Needed: a two-bladed propeller that turns anticlockwise, seen from above, on a six-rotor drone. It gives about 4 N in hover at 5,050 rpm and 11 N at 8,400 rpm.

Datum: the motor's flat top, 20 mm across. From there the motor slopes to 30 mm across, 4.2 mm lower. A ground nose, 4.02 mm across, stands 2.8 mm up and centres the propeller. Two M3 screws, 12 mm apart, hold it. Each runs in a flanged metal sleeve with a shank 4.83 mm across and 3 mm long, which is pressed into the hub and carries the clamp.

The next rotor's axis is 275 mm away, and the arm's top is 30 mm below the datum. Unbalance may be 0.1 g mm with the sleeves in. Renters will break some. We need 1,500 a year, besides spares.

At 1,500 a year plus spares, a twisted blade belongs in a mould. Glass-filled nylon, PA6-GF30, is stiff and tough enough to knock about.

The blades reach a radius of 124 mm, so equal neighbours stay 27 mm apart. From 60 mm outward they follow a true helix of 190 mm pitch: about 27° there, falling to 14° near the tip. A steeper outer blade would stall. The widest part is at 46 mm, with a 34 mm chord at 30°; further in, the blade flattens into the hub. Its lowest edge dips 8 mm, well above the arm.

The hub is 22 x 13 x 3 mm, as thick as the sleeves are long. The bore is reamed to 4.03 mm to centre on the nose, and the sleeves' holes to 4.8 mm for a press fit. Edges are at least 0.9 mm high, measured upright. Across the blade that leaves 0.78 mm where it is steepest (0.9 x cos 30°), which the melt still fills from the thicker blade beside it. Sanding the heavier blade's underside brings the balance in.

CAD program (CadQuery, mm):

```python
"""Propeller CCW."""

import math
import cadquery as cq

SEAT_D = 4.02
HUB_L, HUB_W, HUB_T, PROP_SCREWS = 22, 13, 3, 12
PROP_BORE = SEAT_D + 0.01  # reamed, to centre on the shaft's ground nose
HUB_SLEEVE_D = 4.8
BLADE_EDGE = 0.9  # a blunt edge that the melt can fill
BLADE_PITCH = 190
BLADE = [(17, 14, 0.6, 2.9), (25, 19.5, 5, 2.7), (35, 29, 14, 2.6), (46, 29.5, 17, 2.5),
         *[(radius, width, width * BLADE_PITCH / (math.tau * radius), thick)
           for radius, width, thick in ((60, 27.5, 2.3), (80, 23, 2), (100, 16.5, 1.6), (113, 10.5, 1.3), (120, 6.8, 1.1), (124, 2.6, 1))]]


def blade_section(radius, width, rise, thick):
    """A flat-bottomed aerofoil; it leads with its +y edge."""
    edge = HUB_T if radius == HUB_L / 2 else max(BLADE_EDGE, thick - (radius - HUB_L / 2) / 8)
    under = lambda f: (f * width / 2, (HUB_T - thick) / 2 + f * rise / 2)
    over = lambda f, part: (under(f)[0], under(f)[1] + edge + part * (thick - edge))
    return (
        cq.Workplane("YZ", origin=(radius, 0, 0))
        .polyline([over(-1, 0), under(-1), under(1), over(1, 0)])
        .spline([over(1, 0), over(0.7, 0.75), over(0.25, 1), over(-0.4, 0.65), over(-1, 0)])
        .close()
        .val()
    )


hub = (
    cq.Workplane("XY")
    .box(HUB_L, HUB_W, HUB_T, centered=(True, True, False))
    .faces(">Z").workplane()
    .hole(PROP_BORE)
    .faces(">Z").workplane(origin=(0, 0, HUB_T))
    .rarray(PROP_SCREWS, 1, 2, 1)
    .hole(HUB_SLEEVE_D)
)

blade = cq.Workplane(
    obj=cq.Solid.makeLoft([blade_section(*row) for row in [(HUB_L / 2, HUB_W, 0, HUB_T), *BLADE]])
)

result = hub.union(blade).union(blade.rotate((0, 0, 0), (0, 0, 1), 180))
```
